- Covers the connector board of a worn exoskeleton, and lets every plug be changed without opening it.
- Datum: the middle of the board's top face; x along the board.
- Beneath: a tray with a 130 x 46 mm outline, 5 mm corner radius and 2.5 mm walls, its rim level with the board's top. Screw holes through board and tray are at x = ±57, y = ±15, for 2.9 x 13 mm tapping screws.
- Encoder sockets, 17.5 x 6.4 mm and 7.6 high: x = -40 and -18, y = 5 and 14.
- Ribbon socket, 33 x 9 mm and 9 high: (-29, -12).
- Motor sockets, 10.2 x 5.2 mm and 10 high: x = 6, 19, 32 and 45, y = ±11.
- Handled daily, indoors; may be leaned against a chair back.
- Quantity: five a year.

Thirteen openings with narrow bridges between them would be slow to mill, and five lids a year don't pay for a mould. Laser-sintered PA12 gives them at no extra cost.

The lid follows the tray's outline and is 5 mm high: a 2 mm top over 3 mm of room for the board's solder and tracks. Even the lowest sockets then stand 2.6 mm out, so plugs go fully home. Each opening is 0.5 mm larger than its socket on every side. The thinnest bridge, between the encoder sockets, is still 1.6 mm wide.

Round each screw hole a 7.5 mm boss reaches down to the board. The four screws thus clamp lid, board and tray in one stack, and the top doesn't bow as they are tightened. The holes are 3.4 mm, free for the 2.9 mm screws. The outer edge has a 1 mm chamfer, as it is handled and leaned on.

CAD program (CadQuery, mm):

```python
"""Junction lid."""

import cadquery as cq

CLEAR = {3: 3.4, 4: 4.5, 5: 5.5, 6: 6.6}
BOARD_L = 124
BOARD_W = 40
BOARD_R = 2
BOARD_HOLES = [(sx * 57, sy * 15) for sx in (-1, 1) for sy in (-1, 1)]
BOX_WALL = 2.5
BOX_GAP = 0.5
BOSS_D = 7.5
LID_ROOM = 3
LID_T = 2
ENCODER_SOCKETS, ENCODER_SOCKET = [(x, y) for y in (14, 5) for x in (-18, -40)], (17.5, 6.4, 7.6)  # JST XA, six ways, latching
MOTOR_COLUMNS, MOTOR_ROW, MOTOR_SOCKET = (45, 32, 19, 6), 11, (10.2, 5.2, 10)  # XT30
TRUNK_AT, TRUNK_SOCKET = (-29, -12), (33, 9, 9)  # IDC, twenty ways
BOX_L, BOX_W = (size + 2 * (BOX_GAP + BOX_WALL) for size in (BOARD_L, BOARD_W))
MOTOR_SOCKETS = [(x, side * MOTOR_ROW) for side in (1, -1) for x in MOTOR_COLUMNS]  # the four leads, then the four ways to the backpack

room = (
    cq.Workplane("XY")
    .box(BOX_L - 2 * BOX_WALL, BOX_W - 2 * BOX_WALL, LID_ROOM, centered=(True, True, False))
    .edges("|Z")
    .fillet(BOARD_R + BOX_GAP)
    .cut(cq.Workplane("XY").pushPoints(BOARD_HOLES).circle(BOSS_D / 2).extrude(LID_ROOM))
)

lid = (
    cq.Workplane("XY")
    .box(BOX_L, BOX_W, LID_ROOM + LID_T, centered=(True, True, False))
    .edges("|Z")
    .fillet(BOARD_R + BOX_GAP + BOX_WALL)
    .faces(">Z")
    .edges()
    .chamfer(1)
    .cut(room)
    .cut(cq.Workplane("XY").pushPoints(BOARD_HOLES).circle(CLEAR[3] / 2).extrude(LID_ROOM + LID_T))
)
for places, (length, width, _) in ((ENCODER_SOCKETS, ENCODER_SOCKET), (MOTOR_SOCKETS, MOTOR_SOCKET), ([TRUNK_AT], TRUNK_SOCKET)):
    lid = lid.cut(
        cq.Workplane("XY")
        .pushPoints(places)
        .rect(length + 2 * BOX_GAP, width + 2 * BOX_GAP)
        .extrude(LID_ROOM + LID_T)
    )

result = lid
```
